On a robot's shoulder the motor sits on one side of the arm's hub and a holding brake on the other. This piece links hub and brake. Datum: the hub's face.

- Hub: bore 30. Six M5 screws on a 44 circle pass through this part and the hub into the motor shaft. A 5 mm dowel on the same circle, midway between two screws, stands 5 deep in the hub.
- Brake: its hub has a 20 mm bore, is 20 long and starts 36 from the datum. It takes a 6 × 6 × 14 key, and an M8 screw with a washer clamps it. The friction disc floats on splines.
- Cheek: a plain hole of 59, from 6 to 36 from the datum. The part must come out through it, and dust must stay out of the brake.
- Torque 12 N m. Low inertia wanted. 180 a year.

The brake's disc floats, so it forgives small errors of line. The shaft therefore needs no bearing, only a good seat on the hub: a 29.98 pilot, 4 long, and a flange.

The flange is 58 across, which still comes out through the cheek. It is 10 thick and reaches 4 mm into the hole, where the 0.5 mm gap around it keeps dust back. A neck of 26 leads to the shoulder at 36, on which the brake's hub is clamped. The end of 19.98 stops at 55.5, half a millimetre short of that hub, so the washer presses on the hub and not on the shaft.

Torque is low: 12 N m gives about 8 MPa in the 20 mm end around its M8 thread, and more at the keyseat. The key carries 1.2 kN on 3.5 × 8 mm, or 43 MPa. So 7075 is strong enough, and light. It is turned from both ends, bored 20 wide from the hub's side, then drilled and keyseated.

The model, in CadQuery:

```python
"""Brake shaft. Has no bearing of its own: it only turns the brake's disc, which floats on its hub."""

import math
import cadquery as cq

PITCH = {1.6: 0.35, 3: 0.5, 4: 0.7, 5: 0.8, 6: 1, 7: 0.5, 8: 1.25, 10: 1.5, 30: 1.5}
CLEAR = {1.6: 1.8, 3: 3.4, 4: 4.5, 5: 5.5, 6: 6.6, 8: 9}
RUN_OUT = 2.5  # pitches drilled beyond a blind thread
LEAD = 0.5  # lead-in chamfer
SLIP = 0.04
DOWEL_PRESS = 0.02
CHEEK_IN = 30
CHEEK_T = 30
CHEEK_OUT = CHEEK_IN + CHEEK_T
ABUTMENT = 6  # the neck's diameter exceeds that of the brake hub's seat by this
BRAKE_KEY = (6, 6, 14, 3.5)
HUB_W = 48
HUB_BORE = 30
HUB_PCD = 44
HUB_DOWEL_D = 5
SHAFT_FLANGE_D = 58
SHAFT_PILOT_L = 4
STUB_FLANGE_T, STUB_END_D, STUB_THREAD, STUB_HOLLOW_D, STUB_HOLLOW_L = 10, 20, 16, 20, 24
BRAKE_HUB_L = 20


def polar(r, angle):
    return r * math.cos(math.radians(angle)), r * math.sin(math.radians(angle))


def circle_of(pcd, count, start=0):
    return [polar(pcd / 2, start + 360 * i / count) for i in range(count)]


def tap(body, size, depth):
    """A blind tapped hole on the axis, down from the top face."""
    body = body.faces(">Z").workplane().hole(size, depth)
    return body.faces(">Z").workplane().hole(size - PITCH[size], depth + RUN_OUT * PITCH[size])


def keyseat(key, shaft_d, middle):
    width, height, length, depth = key
    plane = cq.Plane(origin=(shaft_d / 2 - depth, 0, middle), xDir=(0, 0, 1), normal=(1, 0, 0))
    return cq.Workplane(plane).slot2D(length, width).extrude(height)


HUB_HOLES = circle_of(HUB_PCD, 6, 30)
HUB_DOWEL = [polar(HUB_PCD / 2, 120)]  # midway between two screw holes
BRAKE_SEAT = CHEEK_OUT - HUB_W / 2  # the shoulder lies in the face that the brake stands on
STUB_L = BRAKE_SEAT + BRAKE_HUB_L - 0.5  # short of the brake's hub, so that the washer clamps it on the shoulder
BRAKE_KEY_Z = BRAKE_SEAT + BRAKE_HUB_L / 2

neck, end = STUB_END_D + ABUTMENT, STUB_END_D - SLIP / 2

# flange, neck and the brake hub's seat
shaft = (
    cq.Workplane("XY")
    .circle(SHAFT_FLANGE_D / 2).extrude(STUB_FLANGE_T)
    .edges("%CIRCLE").chamfer(LEAD)
    .faces(">Z").workplane().circle(neck / 2).extrude(BRAKE_SEAT - STUB_FLANGE_T)
    .faces(">Z").edges().chamfer(LEAD)
    .faces(">Z").workplane().circle(end / 2).extrude(STUB_L - BRAKE_SEAT)
    .faces(">Z").edges().chamfer(LEAD)
)

# pilot and hollow
shaft = (
    shaft.faces("<Z").workplane().circle((HUB_BORE - SLIP / 2) / 2).extrude(SHAFT_PILOT_L)
    .faces("<Z").edges().chamfer(LEAD)
    .faces("<Z").workplane().hole(STUB_HOLLOW_D, STUB_HOLLOW_L)
)

# screw and dowel holes in the flange
screws = cq.Workplane("XY").pushPoints(HUB_HOLES).circle(CLEAR[5] / 2).extrude(STUB_FLANGE_T)
dowel = cq.Workplane("XY").pushPoints(HUB_DOWEL).circle((HUB_DOWEL_D - DOWEL_PRESS) / 2).extrude(STUB_FLANGE_T)
shaft = shaft.cut(screws).cut(dowel)

shaft = tap(shaft, 8, STUB_THREAD)
shaft = shaft.cut(keyseat(BRAKE_KEY, STUB_END_D, BRAKE_KEY_Z))

result = shaft
```
